Inside a robot's wrist, this gear passes the drive from one shaft to another past the bend joint.

- Mates: two spur gears in line with it, one on each side at 28.5 mm; each has module 1.5, 19 teeth and 8 mm face width.
- Both shafts must turn at the same speed.
- It runs on a drawn-cup needle bearing, 14 mm outside and 10 mm long, pressed into it.
- Side room: 10.2 mm between two hardened thrust washers of 24 mm diameter.
- Duty: up to 5,100 rpm in grease, 1.4 Nm at peak, in both directions.
- The works can hob teeth but has no gear grinder.
- 500 a year.

Centre distance and module settle the teeth: 28.5 mm at module 1.5 makes 19 of them. The load is small, as 1.4 Nm is 98 N at the pitch circle. Wear and quiet running at 5,100 rpm matter more.

Teeth that are quenched after cutting warp, and there is no grinder to correct them. So the blank is turned from 42CrMo4 that is already tempered, the teeth are finish-hobbed, and nitriding then gives a hard skin with hardly any distortion. The bore is ground last, so that the needle bearing's seat is true.

The gear is 10 mm wide. That covers the whole bearing, leaves 0.1 mm of play at each washer, and overlaps its 8 mm mates. Between the 14 mm bore and the tooth roots there are 5.4 mm of steel, enough for the press fit. There is no hub, as the washers guide the flat faces.

The model, in CadQuery:

```python
"""Idler."""

import math
import cadquery as cq

BACKLASH = 0.06  # off each spur gear: the centres of a pair may close by 0.16, and run-out, pilots and bores take 0.11 at most


def polar(radius, angle):
    return radius * math.cos(math.radians(angle)), radius * math.sin(math.radians(angle))


def flipped(points):
    return [(u, -v) for u, v in points]


def tooth_flank(module, count, backlash=BACKLASH):
    """Half a tooth gap about +X: root fillet, then a 20 degree involute to beyond the tip."""
    pitch, angle = module * count / 2, math.radians(20)
    involute = lambda a: math.tan(a) - a
    half = lambda r: math.degrees((math.pi / 2 + backlash / module) / count - involute(angle) + involute(math.acos(min(pitch * math.cos(angle) / r, 1))))
    return [polar(r := pitch + h * module, share * half(r)) for h, share in ((-1.25, 0.35), (-1.1, 0.82), (-0.8, 1), (-0.4, 1), (0, 1), (0.55, 1), (1.1, 1))]


GEAR_FLOOR = 55
MODULE, COUNT = 1.5, 19
TIP = MODULE * (COUNT + 2)
EDGE = 0.3

THRUST_WASHER, IDLER_BEARING, IDLER_PLAY = (10.04, 24, 1), (10, 14, 10), 0.1
IDLER_Y = GEAR_FLOOR + THRUST_WASHER[2] + IDLER_PLAY

idler = (
    cq.Workplane("XY", origin=(0, 0, IDLER_Y))
    .circle(TIP / 2)
    .circle(IDLER_BEARING[1] / 2)
    .extrude(IDLER_BEARING[2])
    .faces("|Z")
    .edges()
    .chamfer(EDGE)
)

flank = tooth_flank(MODULE, COUNT)
other = flipped(flank)
gap = (
    cq.Workplane("XY", origin=(0, 0, IDLER_Y))
    .spline(flank)
    .lineTo(TIP / 2 + MODULE, 0)
    .lineTo(*other[-1])
    .spline(other[-2::-1], includeCurrent=True)
    .close()
    .extrude(IDLER_BEARING[2])
)
for k in range(COUNT):
    idler = idler.cut(gap.rotate((0, 0, 0), (0, 0, 1), 360 * k / COUNT))

result = idler
```
